Chassis plate for a robot hand. Coordinates: x from the wrist axis toward the thumb, z above the desk.

Five finger blocks, 7 wide, stand on its front. Lower screw and lean toward the thumb: (44, 113) 58°; (22, 146) 2°; (-1.3, 154.5) -2°; (-24.5, 146) -5°; (-45.5, 133.5) -10°. In each block's frame: M3 screws at heights 0 and 15; a 3 x 8.6 key centred at (-2, 7.5); a finger tail swinging through the plate at x 8.3 to 11.3, to stop at height -0.9.

Micro servos, 22.8 x 12.2, shaft 6.1 from one end, ear holes 27.8 apart, have shafts at (11, -20.5) in that frame, bodies downward; little finger (9.5, -20.5). The thumb's is at plate (25, 87), body toward -x.

M3 elsewhere: bracket (±16, 72.6); cover posts (-22, 118), (21, 130), (13.5, 97.5); lead clip (-14, 100).

Lifting by the palm bends it with 2.0 N m at z 81. 200 yearly.

Most of this plate is holes at odd angles, which cost a laser nothing extra. I cut it from 3 mm acetal sheet, so the key slots aim all five fingers in the same pass as the outline.

Each key slot has 0.1 mm of play. Beside each block runs an 8.5 mm slot for the finger's tail, and its lower end is the open stop. That leaves a tab 9.5 mm wide under each block, and 11.5 mm under the thumb's. The servo windows are 23.3 x 12.7 mm, a quarter of a millimetre clear all round. The ears' tapping screws get 1.7 mm pilots, drilled in a jig.

The lifting load decides the thickness. At z 81 the plate is 64.9 mm wide, and the thumb servo's window takes 23.3 of that. The remaining 41.6 x 3² / 6 = 62 mm³ sees 32 MPa, about half of what acetal bears. At 2 mm the same section would see 72 MPa and fail.

CAD program (CadQuery, mm):

```python
"""Palm plate, drawn flat: y here is the height above the desk, and the front, where the finger blocks stand, is the face at z = 3."""

import math
import cadquery as cq

M3_CLEAR = 3.3
PLATE_T = 3
WINDOW_PLAY = 0.5
MICRO_LENGTH, MICRO_WIDTH, MICRO_PITCH, MICRO_AXIS = 22.8, 12.2, 27.8, 6.1  # 9 g class, 21-tooth spline
EAR_PILOT = 1.7  # for the digit servos' 2.2 tapping screws
CASE_MIDDLE = MICRO_AXIS - MICRO_LENGTH / 2
EAR_HOLES = [(CASE_MIDDLE + a * MICRO_PITCH / 2, 0) for a in (-1, 1)]
PALM_BOTTOM = 68
BRACKET_SCREWS = [(s * 16, 72.6) for s in (-1, 1)]  # for the bracket that carries the plate
STANDOFFS = [(-22, 118), (21, 130), (13.5, 97.5)]
CLIP_AT = (-14, 100)
PALM = [(-22, PALM_BOTTOM, 1), (25, PALM_BOTTOM, 1), (50, 101, 1), (42, 124, 0), (39.5, 141.5, 2), (19, 153, 0), (1, 161, 0), (-20, 149.5, 0), (-44, 138, 0), (-47.5, 129, 0), (-40.5, 98, 3)]
TAB_SIDE, TAB_W, THUMB_TAB_W, SLOT_W = 4, 9.5, 11.5, 8.5  # a tab under each block, and at its side a slot for the segment's tail
BLOCK_W = 7
BLOCK_PITCH = 15
BLOCK_END = 4
KEY_L = 8.6
KEY_W = 3
KEY_PLAY = 0.1
KNUCKLE = (-3.5, 6.5)
KNUCKLE_R = 5
TAIL_L = 20
TAIL_ANGLE = -2
TAIL_R = 4
OPEN = -19  # the first segment's angle, forward from the palm plate, with the digit open
FINGER_SERVO_Z, THUMB_SERVO = -20.5, (25, 87)
DIGITS = [  # x, z, splay, servo_x
    (44, 113, 58, None),  # thumb
    (22, 146, 2, 11),  # index
    (-1.3, 154.5, -2, 11),  # middle
    (-24.5, 146, -5, 11),  # ring
    (-45.5, 133.5, -10, 9.5),  # little
]


def polar(radius, degrees):
    return cq.Vector(radius * math.cos(math.radians(degrees)), radius * math.sin(math.radians(degrees)))


def cornered(corners):
    """A plate through corners (x, y, radius), anticlockwise."""
    body = cq.Workplane("XY").polyline([c[:2] for c in corners]).close().extrude(PLATE_T)
    for x, y, radius in corners:
        if radius:
            body = body.edges(cq.selectors.NearestToPointSelector((x, y, PLATE_T / 2))).fillet(radius)
    return body


def on_palm(digit):
    """A digit's place in the palm plate's outline."""
    x, z, splay, _ = digit
    return cq.Workplane("XY", origin=(x, z, 0)).transformed(rotate=(0, 0, -splay))


def servo_on_palm(digit):
    servo_x = digit[3]
    if servo_x:
        return on_palm(digit).transformed(offset=(servo_x, FINGER_SERVO_Z, 0), rotate=(0, 0, 90))
    return cq.Workplane("XY", origin=(*THUMB_SERVO, 0))


TAIL_FACING = polar(1, OPEN + TAIL_ANGLE - math.degrees(math.acos((KNUCKLE_R - TAIL_R) / TAIL_L)))  # square to the open tail's lower edge
SLOT_Z = KNUCKLE[1] + (KNUCKLE_R - (PLATE_T - KNUCKLE[0]) * TAIL_FACING.x) / TAIL_FACING.y

plate = cornered(PALM)
for digit in DIGITS:
    plate = plate.cut(
        on_palm(digit)
        .center(TAB_SIDE + SLOT_W / 2, SLOT_Z + BLOCK_PITCH)
        .rect(SLOT_W, 2 * BLOCK_PITCH)
        .extrude(PLATE_T)
    )
for digit in DIGITS:
    tab_w = TAB_W if digit[3] else THUMB_TAB_W
    tab_l = BLOCK_PITCH + 3 * BLOCK_END
    plate = plate.union(
        on_palm(digit)
        .center(TAB_SIDE - tab_w / 2, BLOCK_PITCH + BLOCK_END - tab_l / 2)
        .rect(tab_w, tab_l)
        .extrude(PLATE_T)
        .edges("|Z")
        .fillet(1)
    )
for digit in DIGITS:
    plate = plate.cut(on_palm(digit).pushPoints([(0, 0), (0, BLOCK_PITCH)]).circle(M3_CLEAR / 2).extrude(PLATE_T))
    plate = plate.cut(
        on_palm(digit)
        .center((KEY_W - BLOCK_W) / 2, BLOCK_PITCH / 2)
        .rect(KEY_W + KEY_PLAY, KEY_L + KEY_PLAY)
        .extrude(PLATE_T)
    )
    # servo window and ear holes
    plate = plate.cut(
        servo_on_palm(digit)
        .center(CASE_MIDDLE, 0)
        .rect(MICRO_LENGTH + WINDOW_PLAY, MICRO_WIDTH + WINDOW_PLAY)
        .extrude(PLATE_T)
    )
    plate = plate.cut(servo_on_palm(digit).pushPoints(EAR_HOLES).circle(EAR_PILOT / 2).extrude(PLATE_T))
plate = plate.cut(
    cq.Workplane("XY")
    .pushPoints([*STANDOFFS, *BRACKET_SCREWS, CLIP_AT])
    .circle(M3_CLEAR / 2)
    .extrude(PLATE_T)
)

result = plate
```
